- Closes the cell bay in the floor of a toy car. It may open only with a tool, and must stay shut in crashes and falls.
- Datum: x from the centre plane, y from the nose, z from the ground. The floor lies from z = 9.5 to 11.
- Opening: x = ±28.2, y = 117.5 to 137.4.
- At one end, a slot through the floor: x = −34.5 to −30, y = 124.6 to 130.6.
- At the other, an M2.5 thread above the floor at x = 33, y = 127.8. The screw's head is 2.1 mm high, and a washer on its thread sits in a recess of the floor.
- Cell: 14.5 mm thick, 19 g, axis at y = 125, z = 18.4, from x = −27.4 to 24.6. A 20 × 6 × 2.5 mm foam pad goes under it.
- A plug 4 mm wide lies at y = 133 to 137, down to z = 9.5.
- Nothing may hang below z = 5.
- 100,000 a year.

Ground clearance sets the thickness. With a 1.5 mm plate the screw's head ends at z = 5.9; a plate 1 mm thicker would bring it below the limit. The plate is 71 × 23 mm, moulded in ABS, and overlaps the opening by 1.6 mm at front and rear.

One screw is enough if the other end hooks in. The hook goes up through the slot and slides 2 mm sideways, so that its lip lies 0.15 mm above the floor. The lip hangs wholly outside the plate's edge, so the mould needs no slide for it. The screw passes a 2.7 mm hole, and the washer above keeps it with the door.

Two ribs, 1.2 mm thick and 3.2 mm high, run along the cell on either side of the foam pad. They end 0.1 mm short of its round, cradle it in a fall and stiffen the plate. The rear one stops at y = 130.8, clear of the plug.

CAD program (build123d, mm):

```python
"""Battery door."""

import math
from build123d import *

BOW = "bow"  # marks a point of an outline that the edge curves through
DRAFT = 0.7
RIB = 1.5  # chassis floor and ribs
PLAY = 0.2  # of moulded running fits
UNDERSIDE = 9.5
FLOOR = UNDERSIDE + RIB
CELL_D = 14.5
CELL_Y = 125
BAY_HALF, BAY_FRONT, BAY_REAR, BAY_ROOF = 28.2, 117.5, 137.4, 25.7
CELL_Z = BAY_ROOF - CELL_D / 2 - 0.05
DOOR_SCREW, DOOR_HOOK_X, DOOR_HOOK_Y, DOOR_HOOK_HALF, DOOR_WALL = (33, 127.8), -33, 127.6, 2.8, 1.5
DOOR_THREAD = 2.5


def spot(axis, level, u, v):
    """A point of a sketch that is drawn square to an axis: (y, z), (x, z) or (x, y)."""
    return Vector({"x": (level, u, v), "y": (u, level, v), "z": (u, v, level)}[axis])


def edges_of(points, level=0, axis="z", slope=0):
    """The edges of a closed outline: lines, arcs through one BOW point, splines through more. slope lifts it along v."""
    edges, run = [], []
    for p in [*points, points[0]]:
        run.append(spot(axis, level + slope * p[1], p[0], p[1]))
        if len(p) == 2 and len(run) > 1:
            edges.append(Edge.make_line(*run) if len(run) == 2 else Edge.make_three_point_arc(*run) if len(run) == 3 else Edge.make_spline(run))
            run = run[-1:]
    return edges


def sketch(points, level=0, axis="z"):
    return Face(Wire(edges_of(points, level, axis)))


def inset(points, by):
    """A closed outline, moved inward."""
    after = [*points[1:], points[0]]
    turn = math.copysign(1, sum(p[0] * q[1] - q[0] * p[1] for p, q in zip(points, after)))
    normals = [Vector(p[1] - q[1], q[0] - p[0]).normalized() * turn for p, q in zip(points, after)]
    steps = [(m + n) * (by / (1 + m.dot(n))) for m, n in zip([normals[-1], *normals], normals)]
    return [(p[0] + s.X, p[1] + s.Y, *p[2:]) for p, s in zip(points, steps)]


def shifted(points, du=0, dv=0):
    return [(p[0] + du, p[1] + dv, *p[2:]) for p in points]


def box(u0, u1, v0, v1):
    return [(u0, v0), (u1, v0), (u1, v1), (u0, v1)]


def rounded(u0, u1, v0, v1, r):
    k = r * (1 - math.sqrt(0.5))
    return [(u0 + r, v0), (u1 - r, v0), (u1 - k, v0 + k, BOW), (u1, v0 + r), (u1, v1 - r), (u1 - k, v1 - k, BOW),
            (u1 - r, v1), (u0 + r, v1), (u0 + k, v1 - k, BOW), (u0, v1 - r), (u0, v0 + r), (u0 + k, v0 + k, BOW)]


ADD = Mode.ADD
CUT = Mode.SUBTRACT
TOOL = Mode.PRIVATE


def feature(solids, mode=ADD, pair=False):
    """Applies solids to the piece in hand; pair: on both sides of the car."""
    solids = solids if isinstance(solids, list) else [solids]
    if mode != TOOL:
        add(solids + [s.mirror(Plane.YZ) for s in solids if pair], mode=mode)
    return solids[0]


def blend(*sections, axis="z", mode=ADD, pair=False):
    """A ruled loft through sections (outline, level[, slope]); flat sides stay planes."""
    rings = [edges_of(s[0], s[1], axis, *s[2:]) for s in sections]
    faces = [Face(Wire(rings[0])), Face(Wire(rings[-1]))]
    for a, b in (edges for low, high in zip(rings, rings[1:]) for edges in zip(low, high)):
        p, q, r, s = a @ 0, a @ 1, b @ 1, b @ 0
        flat = a.geom_type == GeomType.LINE and abs((q - p).cross(s - p).normalized().dot(r - p)) < 1e-8
        faces.append(Face(Wire.make_polygon([p, q, r, s])) if flat else Face.make_surface_from_curves(a, b))
    return feature(Solid(Shell(faces)).fix(), mode, pair)


def pad(points, start, end, axis="z", draft=DRAFT, mode=ADD, pair=False):
    """An extrusion that narrows by its draft from start to end."""
    if draft:
        return blend((points, start), (inset(points, abs(end - start) * math.tan(math.radians(draft))), end), axis=axis, mode=mode, pair=pair)
    return feature(Solid.extrude(sketch(points, start, axis), spot(axis, end - start, 0, 0)), mode, pair)


def post(places, d, start, end, axis="z", draft=DRAFT, mode=ADD, pair=False):
    """Round bosses, pins or holes, of diameter d at start."""
    length = abs(end - start)
    planes = [Plane(spot(axis, start, *p), z_dir=spot(axis, end - start, 0, 0)) for p in (places if isinstance(places, list) else [places])]
    small = d / 2 - length * math.tan(math.radians(draft))
    return feature([Solid.make_cone(d / 2, small, length, p) if draft else Solid.make_cylinder(d / 2, length, p) for p in planes], mode, pair)


low = UNDERSIDE - DOOR_WALL
with BuildPart() as door:
    pad(rounded(DOOR_HOOK_X - 1.3, DOOR_SCREW[0] + 4, BAY_FRONT - 1.6, BAY_REAR + 1.6, 1.5), UNDERSIDE, low, draft=3)
    hook = [(0.6, low + 0.5), (0.6, FLOOR + 2.1), (-3.4, FLOOR + 2.1), (-3.4, FLOOR + 0.45), (-2.4, FLOOR + 0.15), (-1.3, FLOOR + 0.15), (-1.3, low + 0.5)]
    pad(shifted(hook, DOOR_HOOK_X), DOOR_HOOK_Y - DOOR_HOOK_HALF, DOOR_HOOK_Y + DOOR_HOOK_HALF, "y", 0)
    inside, thickness = 4.6, 1.2  # two ribs cradle the cell, and keep the door shut in a fall
    crest = CELL_Z - math.sqrt((CELL_D / 2) ** 2 - inside**2) - 0.1
    for y in (CELL_Y - inside - thickness, CELL_Y + inside):
        pad(box(0.4 - BAY_HALF, BAY_HALF - 3.4, y, y + thickness), UNDERSIDE - 0.5, crest)
    post(DOOR_SCREW, DOOR_THREAD + PLAY, low - 1, UNDERSIDE + 1, draft=0, mode=CUT)

result = door.part
```
